Needed at 1,600 a year, this part is the pivot on which one folding blade of a drone propeller swings. From the hub's underside upward it passes 4.5 mm of nylon hub, a 6.4 mm gap and 3.5 mm of nylon cap, both bored 5.05 mm; in the gap lie the blade's root, 4.4 mm thick and bored 5.2 mm, and two 0.8 mm washers. A rubber O-ring of 1.5 mm cord, in a groove 0.8 mm deep in the cap's underside, presses on the upper washer and sets the blade's friction. At 6,000 rpm the blade pulls 350 N sideways, and hub and cap must be held together firmly while the blade stays free to turn, outdoors.

The pivot has to carry the pull and also keep the clamping load off the blade. A tube-like spacer does both. It is 14.2 mm long, 0.2 mm less than hub, gap and cap together, while root and washers fill only 6 mm of the 6.4 mm gap. A screw and washer tighten on each end and can't pinch the blade.

A sleeve of the full 14.4 mm doesn't hold hub and cap firmly: it is just as long as they stand, so the screws tighten on steel alone, and nylon that comes out 0.1 mm thin leaves the cap 0.1 mm loose. With 14.2 mm the washers draw hub and cap together by 0.2 mm, and the gap at the sleeve is still 6.2 mm for the 6 mm in it.

I ask two things of the cap's designer. The O-ring's groove goes from 0.8 to 1.0 mm deep, which keeps its squeeze at 0.3 mm. Outside the groove, the cap's underside is set back 0.2 mm, out to 15 mm across. The cap rests on the hub's middle, which ends 7.7 mm short of the sleeve's axis, so it tips as it is drawn down: at the outer edge of the blade's 14 mm washer it sinks by 0.2 × 14.7 / 7.7 = 0.38 mm, and only 0.4 mm is free there. The set-back leaves 0.22 mm.

I use 5 mm bright 303 stainless bar, cut off, chamfered 0.3 mm and tapped on a lathe. It leaves 0.05 mm of play in the nylon. Half the pull bears on the 3.5 mm cap, the thinner side: 175 / (3.5 × 5) = 10 MPa.

A 2.5 mm core hole runs right through, with M3 threads 6.5 mm deep from both ends. Bending is about 175 N × 4.0 mm = 700 N mm, or 66 MPa on the threaded section, which the steel bears easily.

The part in CadQuery (millimetres):

```python
"""Blade sleeve. A screw is tightened on each of its ends."""

import cadquery as cq

M3 = 3
M3_CORE = 2.5
PIN_CHAMFER = 0.3
HUB_T = 4.5
HUB_GAP = 6.4
HUB_CAP_T = 3.5
HUB_DRAW = 0.2  # the screws draw hub and cap together by this much
SLEEVE_D = 5
SLEEVE_THREAD = 6.5
SLEEVE_L = HUB_T + HUB_GAP + HUB_CAP_T - HUB_DRAW  # it bears the blade's pull in the whole thickness of hub and cap

sleeve = (
    cq.Workplane("XY")
    .circle(SLEEVE_D / 2)
    .extrude(SLEEVE_L)
    .edges("%CIRCLE")
    .chamfer(PIN_CHAMFER)
    .faces(">Z")
    .workplane()
    .hole(M3, SLEEVE_THREAD)
    .faces("<Z")
    .workplane()
    .hole(M3, SLEEVE_THREAD)
    .faces(">Z")
    .workplane()
    .hole(M3_CORE)
)

result = sleeve
```
